Felt gears, up to 42 mm across, wipe oil onto the racks of a three-axis loader. Each turns on an axle behind a machine plate, and the axle is held from the front by a hollow M6 screw, through which it is oiled. Needed is the piece that carries this screw, 300 a year. On two axes the felt must come out forwards through a 43 mm round window, together with its axle; on the third there is only a small hole. The plates are 15 mm thick and the felt's middle lies 17 mm behind them; in a window, a 15 mm sleeve on the screw keeps the axle at that depth. In all three places two M5 threads lie 28 mm either side of the axle. The felt presses with about 20 N, and oil and coolant mist are all around.

A bridge across the window is enough: when its two screws are out, bridge, axle and felt lift out as one. It does not need to close the window, so plain bar 20 mm wide will do, and the same piece fits where there is no window.

The M5 screws sit 56 mm apart, which puts them 6.5 mm outside the window's edge. A length of 76 mm leaves 10 mm beyond each. The middle hole is 6.6 mm for the hollow screw.

The felt's 20 N hardly matters. The rack pushes the felt sideways, along the bridge, 17 + 15 + 3 = 35 mm behind the middle of the bridge's thickness. Half of that moment goes to each side, so across the middle hole the stress is 20 × 35/2 over (13.4 × 6²/6), or 4.4 MPa. The 6 mm thickness is there for a firm seat under the screw. Mild steel bar is sawn, drilled in a jig and zinc plated for the mist.

CAD program (CadQuery, mm):

```python
"""Oiler plate."""

import cadquery as cq


def row(count, pitch, middle=0):
    return [middle + (k - (count - 1) / 2) * pitch for k in range(count)]


def grid(xs, ys):
    return [(x, y) for x in xs for y in ys]


CLEAR = {4: 4.5, 5: 5.5, 6: 6.6, 8: 9, 12: 14}
OILER_L, OILER_W, OILER_T, OILER_SCREWS = 76, 20, 6, row(2, 56)
FROM_BASE = (True, True, False)


result = (
    cq.Workplane("XY")
    .box(OILER_L, OILER_W, OILER_T, centered=FROM_BASE)
    .faces(">Z")
    .workplane(origin=(0, 0, OILER_T))
    .pushPoints(grid(OILER_SCREWS, [0]))
    .hole(CLEAR[5])
    .faces(">Z")
    .workplane(origin=(0, 0, OILER_T))
    .hole(CLEAR[6])
)
```
